The lamp section of the robot bolts down on its base at four points. Under each point we need a support between the base's two plates, 800 a year in all.

With z = 0 on the floor plate's top, the upper plate's underside is at 197. The floor plate is 4 mm thick with a 6.6 mm hole on the axis. The upper plate is 3 mm thick; its hole is 11.6 mm, because it also centres the post above. An M6 bolt comes down through that post and reaches 13 mm below z = 197.

A knock on the tower pulls or presses one support with up to 350 N, and about 60 N of weight adds to the pressing. Beside the rear pair a wheel carrier slides up and down; its flat face is 13 mm from the support's axis, and the two must never touch, however the support is turned.

This is a plain strut with a thread at each end. Hexagon bar gives it spanner flats for nothing, so the only work is facing it to 197 mm and tapping M6 at both ends. The threads are 17 mm deep, which leaves 4 mm beyond the bolt's tip.

Two neighbours set the size. The upper end must bear around an 11.6 mm hole: at 19 mm across flats the chamfered end face is 18 mm across, a ring 3.2 mm wide. The carrier sets the upper limit: the corners reach 11 mm from the axis, so 2 mm remain at any angle and nobody has to clock the pillar. A 22 mm bar would leave 0.3 mm.

Strength decides nothing here. Some 410 N on about 284 mm² at the tapped end is 1.4 MPa, so 6061-T6 aluminium serves, and it cuts and taps quickly.

The model, in build123d:

```python
"""Base pillar."""

from math import radians, tan
from build123d import *

BASE_TOP = 238
PITCH = {3: 0.5, 4: 0.7, 5: 0.8, 6: 1, 8: 1.25, 10: 1.5}
DRILL_POINT = 118
PLATE = 3
THICK = 4
FLOOR_Z = 34
FLOOR_TOP = FLOOR_Z + THICK
UPPER_Z = BASE_TOP - PLATE
FRAME_H = UPPER_Z - FLOOR_TOP
BASE_PILLAR_FLATS, BASE_PILLAR_THREAD = 19, 17
LEAD_IN = 0.5
DOWN = (Align.CENTER, Align.CENTER, Align.MAX)
FLIP = Rot(180, 0, 0)


def blind(places, d, depth):
    """Blind holes that end in the drill's point."""
    with Locations(*places):
        Cylinder(d / 2, depth, align=DOWN, mode=Mode.SUBTRACT)
        with Locations((0, 0, -depth)):
            Cone(0, d / 2, d / 2 / tan(radians(DRILL_POINT / 2)), align=DOWN, mode=Mode.SUBTRACT)


def tapped(places, m, depth):
    """Blind threads with a lead-in, drilled three pitches deeper."""
    blind(places, m - PITCH[m], depth + 3 * PITCH[m])
    with Locations(*places):
        Cylinder(m / 2, depth, align=DOWN, mode=Mode.SUBTRACT)
        Cone(m / 2, m / 2 + 0.3, 0.3, align=DOWN, mode=Mode.SUBTRACT)


def revolved(*profile, mode=Mode.ADD):
    """A body of revolution about z from (radius, height) points."""
    with BuildSketch(Plane.XZ) as section:
        with BuildLine():
            Polyline(*profile, close=True)
        make_face()
    revolve(section.sketch, Axis.Z, mode=mode)


def hexagon_bar(flats, length):
    """Its corners are chamfered at both ends."""
    end = flats / 2 - LEAD_IN
    with BuildSketch() as section:
        RegularPolygon(flats / 2, 6, major_radius=False)
    extrude(section.sketch, length)
    revolved((0, 0), (end, 0), (end + 3, 3), (end + 3, length - 3), (end, length), (0, length), mode=Mode.INTERSECT)


with BuildPart() as pillar:
    hexagon_bar(BASE_PILLAR_FLATS, FRAME_H)
    tapped([FLIP, Pos(0, 0, FRAME_H)], 6, BASE_PILLAR_THREAD)

result = pillar.part
```
